- Cover over the battery of a floating drone, opened by hand on the bank; it also carries a compass mast. 3,000 a year.
- Datum: centre of the hull's seam plane, z up, nose to -x.
- Seat: 164 x 102, arched R335.7 fore and aft, crest z 46.9. Opening 146 x 74, corners R8; a lug 14 wide reaches 7.5 in from the +y side at x 0.
- Gasket: foam ring 3 thick, 4.6 wide, just outside the opening, to be squeezed 30 per cent.
- M3 thumb screws, 6 mm necks, at (±75, ±43.5) and (0, ±45.5).
- Mast: tube 16 across, foot at z 64, with a notch toward the nose, 3.2 high, 3.1 wide at the foot and 2.5 at its top. A 4.6 x 9 socket passes the floor below it.
- Two breathing membranes, 24 across with 20 open, under covers 29.8 across at the foot.
- Battery, plug and leads rise to z 43.
- 1 m of water: about 110 N over the opening. The compass must always face the nose.

An angler will tighten the screws by feel, so the hatch must set the gasket's squeeze itself. Its skirt and a 6.4 mm collar round each screw land on the seat and leave 2.1 mm for the 3 mm foam.

I mould it in ABS, at least 2.2 mm thick over the gasket. At the middle of the gasket's two ends the hump runs out over it and makes that about 4 mm, so the top may show a sink there. The top follows the seat's arch and rises in a hump to the mast, which stands 6 mm deep in a collar. A tapered key fits the mast's notch.

A lip finds the opening and is notched for the lug. On the other side a peg reaches 8 mm below the seat. Turned end for end, the peg lands on the lug and the hatch won't close, so the compass can't face backward.

The membranes sit high on the hump, tilted 25 degrees so that water runs off. Under each is a hollow 20 mm across and 0.4 mm deep with four 2 mm holes. The whole open face breathes, and the floor backs the film under water. The inside corners are rounded where the roof meets the lip and the skirt; those round the mast's boss and the screw collars are sharp.

CAD program (CadQuery, mm):

```python
"""Hatch."""

import math
import cadquery as cq

DRAFT = 1
CLEAR_3 = 3.4
HATCH_L, HATCH_W, HATCH_R, HATCH_T, HATCH_TOP, ARCH_R = 163, 101, 7, 2.2, 51.2, 340
GASKET_T = 3
GASKET_SQUEEZE = 0.9
SKIRT_T, STOP_D = 1.8, 6.4  # skirt and screw collars land on the seat
SEAT_DROP = HATCH_T + GASKET_T - GASKET_SQUEEZE
OPENING_L, OPENING_W, OPENING_R, LIP_T, LIP_H = 146, 74, 8, 1.5, 4
LUG_L, LUG_REACH, PEG_L, PEG_DEPTH = 14, 7.5, 10, 8  # turned end for end, the hatch stands with its peg on the lug in the opening
ROOF_R, SKIRT_ROOT_R, LIP_ROOT_R = HATCH_T / 2, SKIRT_T / 2, 0.5  # inside the lip, inside the skirt, and between lip and gasket
HUMP_H = 17.3
HUMP_ACROSS = [(0, 1.02), (16, 0.96), (27, 0.42), (38, 0), (43, 0), (48, 0), (54, 0)]  # half a section: y and share of the hump's height
HATCH_SCREWS = [(x, side * y) for x, y in ((-75, 43.5), (0, 45.5), (75, 43.5)) for side in (-1, 1)]
THUMB_NECK = 6
VENT_X = 50.5
VENT_Z = 56.9
VENT_TILT = 25
VENT_D = 31
VENT_BORE = 20
VENT_T = 1.2
PLENUM_H = 0.4  # a hollow under each membrane lets all of its open face breathe, and its floor backs it under water
MAST_D, COLLAR_D, COLLAR_TOP, MAST_FOOT = 16, 20.5, 70, 64
MAST_KEY_W, MAST_KEY_H, MAST_WALL, MAST_FLOOR = 2.4, 3, 1.6, 1.8  # the key stands toward the nose
MAST_KEY_DRAFT = 5  # the halves of the mast's mould shut on each other in its notch
GPS_PLUG = (4.6, 9)
GLUE_GAP = 0.1


def polar(radius, angle):
    return (radius * math.cos(math.radians(angle)), radius * math.sin(math.radians(angle)))


def turned(*profile):
    """A solid of revolution about z, from (radius, z) corners."""
    return cq.Workplane("XZ").polyline(profile).close().revolve(360, (0, 0, 0), (0, 1, 0))


def post(d, z0, z1, at=(0, 0), draft=0.5):
    """A round boss or hole, d across at z0, that widens toward z1 by its draft."""
    grown = d / 2 + abs(z1 - z0) * math.tan(math.radians(draft))
    return turned((0, z0), (d / 2, z0), (grown, z1), (0, z1)).translate((*at, 0))


def pad(length, width, corner, z0, z1, at=(0, 0), draft=DRAFT):
    """A rounded block, of that size at z0, that widens toward z1 by its draft."""
    grown = abs(z1 - z0) * math.tan(math.radians(draft))
    near = cq.Sketch().rect(length, width)
    far = cq.Sketch().rect(length + 2 * grown, width + 2 * grown)
    if corner:
        near = near.vertices().fillet(corner)
        far = far.vertices().fillet(corner + grown)
    return (
        cq.Workplane("XY", origin=(*at, z0))
        .placeSketch(near, far.moved(cq.Location(cq.Vector(0, 0, z1 - z0))))
        .loft()
    )


def arch(drop):
    """All that lies under the hatch's arch, lowered by drop."""
    end = cq.Plane(origin=(0, -2 * HATCH_W, HATCH_TOP - ARCH_R), xDir=(0, 0, -1), normal=(0, 1, 0))
    return cq.Workplane(end).circle(ARCH_R - drop).extrude(4 * HATCH_W)


def arch_z(x, drop=0):
    return HATCH_TOP - ARCH_R + math.sqrt((ARCH_R - drop) ** 2 - x * x)


def hatch_lug(grow, z0, z1):
    """The lug that stands into the opening from its right side."""
    return pad(LUG_L + 2 * grow, 2 * (LUG_REACH + grow), 3, z0, z1, (0, OPENING_W / 2))


def pole_curve(poles):
    """A cubic B-spline with evenly spaced knots and clamped ends, from its poles."""
    p = [cq.Vector(*pole) for pole in poles]
    points = [
        p[0],
        p[1] * (1 / 4) + p[2] * (7 / 12) + p[3] * (1 / 6),
        *[(a + b * 4 + c) * (1 / 6) for a, b, c in zip(p[2:-4], p[3:-3], p[4:-2])],
        p[-4] * (1 / 6) + p[-3] * (7 / 12) + p[-2] * (1 / 4),
        p[-1],
    ]
    return cq.Edge.makeSpline(
        points,
        tangents=[(p[1] - p[0]) * 3, (p[-1] - p[-2]) * 3],
        parameters=[float(i) for i in range(len(points))],
        scale=False,
    )


def hump(drop):
    """The hatch's top, arched fore and aft, with the hump that carries the mast; lowered by drop."""
    across = [(-y, h) for y, h in HUMP_ACROSS[:0:-1]] + HUMP_ACROSS
    reach, sections = HATCH_L / 2 + 2.5, []
    for k in range(-12, 13):
        x = reach * k / 12
        height = HUMP_H * (1 - (k / 12) ** 2) ** 1.5
        top = pole_curve([(x, y, arch_z(x) + height * h - drop * (1 + 0.12 * (h > 0))) for y, h in across])
        corners = [top.endPoint(), cq.Vector(x, across[-1][0], 25), cq.Vector(x, across[0][0], 25), top.startPoint()]
        sides = [cq.Edge.makeLine(a, b) for a, b in zip(corners, corners[1:])]
        sections.append(cq.Wire.assembleEdges([top, *sides]))
    return cq.Workplane(obj=cq.Solid.makeLoft(sections))


VENT_SEATS = [
    cq.Location(cq.Vector(0, 0, 0), cq.Vector(0, 0, 1), a)
    * cq.Location(cq.Vector(VENT_X, 0, VENT_Z), cq.Vector(0, 1, 0), VENT_TILT)
    for a in (0, 180)
]
VENT_FLARE = VENT_TILT + 3
VENT_FLOOR = 0.2 - VENT_T


def thumb_seat(x):
    return round(arch_z(max(abs(x) - THUMB_NECK / 2, 0)) + 0.6, 1)


def inside_skirt(grow):
    inset = SKIRT_T - grow
    return pad(HATCH_L - 2 * inset, HATCH_W - 2 * inset, HATCH_R - inset, 30, 60, draft=-DRAFT / 2)


def hatch_hollow(blank, radius):
    """A hollow under the hatch, rounded where its walls meet the roof."""
    return blank.faces(">Z").edges().fillet(radius)


def mast_key(grow):
    """The tapered key across the mast's wall at its foot."""
    return pad(2 * (MAST_WALL + grow), MAST_KEY_W + 2 * grow, 0, MAST_FOOT + MAST_KEY_H + 4 * grow, MAST_FOOT - 1, (-MAST_D / 2 + 0.1, 0), MAST_KEY_DRAFT)


def hatch_outside():
    rim_r = VENT_D / 2 + 1.2
    hatch = (
        hump(0)
        .intersect(pad(HATCH_L - 1, HATCH_W - 1, HATCH_R - 0.5, COLLAR_TOP + 2, 30))
        .cut(arch(SEAT_DROP))
        .cut(hatch_hollow(inside_skirt(0).intersect(arch(HATCH_T)), SKIRT_ROOT_R))
    )
    # The lip that finds the opening, notched for the lug on the right and drawn out to a peg on the left
    lip = pad(OPENING_L - 0.2, OPENING_W - 0.2, OPENING_R, HATCH_TOP, 30, draft=-DRAFT).intersect(arch(HATCH_T - 0.5))
    hatch = hatch.union(lip.cut(arch(HATCH_T + LIP_H)))
    gasket_face = hatch.faces("%CYLINDER").filter(lambda face: len(face.innerWires()) > 0).sort(lambda face: face.Area())[-1].val()
    hatch = hatch.newObject(gasket_face.innerWires()[0].Edges()).fillet(LIP_ROOT_R)
    hatch = hatch.union(lip.intersect(pad(PEG_L, 10, 0, arch_z(0, SEAT_DROP) - PEG_DEPTH, HATCH_TOP, (0, -OPENING_W / 2), 5)))
    hatch = hatch.cut(hatch_lug(0.5, arch_z(0, HATCH_T + 0.4), 40))
    # Stops and seats of the thumb screws, the mast's collar and the seats of the vents
    for x, y in HATCH_SCREWS:
        stop = post(STOP_D, arch_z(x, SEAT_DROP) - 1, 60, (x, y))
        hatch = hatch.union(stop.intersect(arch(HATCH_T - 0.5)).cut(arch(SEAT_DROP)))
    for x, y in HATCH_SCREWS:
        hatch = hatch.union(post(THUMB_NECK + 0.6, thumb_seat(x), arch_z(x) - 1.3, (x, y), 3))
    hatch = hatch.union(post(COLLAR_D, COLLAR_TOP, COLLAR_TOP - 5, draft=8))
    rim = turned((0, 0), (rim_r, 0), (rim_r + 2.4, -2), (rim_r + 4.7, -6), (0, -6)).val()
    recess = post(VENT_D - 1.1, VENT_FLOOR, 2, draft=VENT_FLARE).val()
    plenum = post(VENT_BORE, VENT_FLOOR, VENT_FLOOR - PLENUM_H, draft=-VENT_FLARE).val()
    for seat in VENT_SEATS:
        hatch = hatch.union(rim.moved(seat)).cut(recess.moved(seat)).cut(plenum.moved(seat))
    return hatch.cut(post(MAST_D + GLUE_GAP, MAST_FOOT, COLLAR_TOP + 1).cut(mast_key(0)))


def hatch_room():
    blank = hump(HATCH_T - 0.1).intersect(
        pad(OPENING_L - 2 * LIP_T - 1.6, OPENING_W - 2 * LIP_T - 1.6, OPENING_R - LIP_T, COLLAR_TOP, 30, draft=0.6)
    )
    room = (
        hatch_hollow(blank, ROOF_R)
        .cut(post(COLLAR_D - 0.5, MAST_FOOT - MAST_FLOOR, COLLAR_TOP))
        .union(pad(GPS_PLUG[0] + GLUE_GAP, GPS_PLUG[1] + GLUE_GAP, 0, MAST_FOOT + 1, 50, draft=0))
    )
    for x, y in HATCH_SCREWS:
        room = room.union(post(CLEAR_3, thumb_seat(x) + 0.2, 30, (x, y), 0.6))
    # Breathing holes under each membrane
    for side in (-1, 1):
        for a in range(45, 360, 90):
            room = room.union(post(2, 66, 45, polar(5, a), 0).translate((side * VENT_X, 0, 0)))
    return room


result = hatch_outside().cut(hatch_room())
```
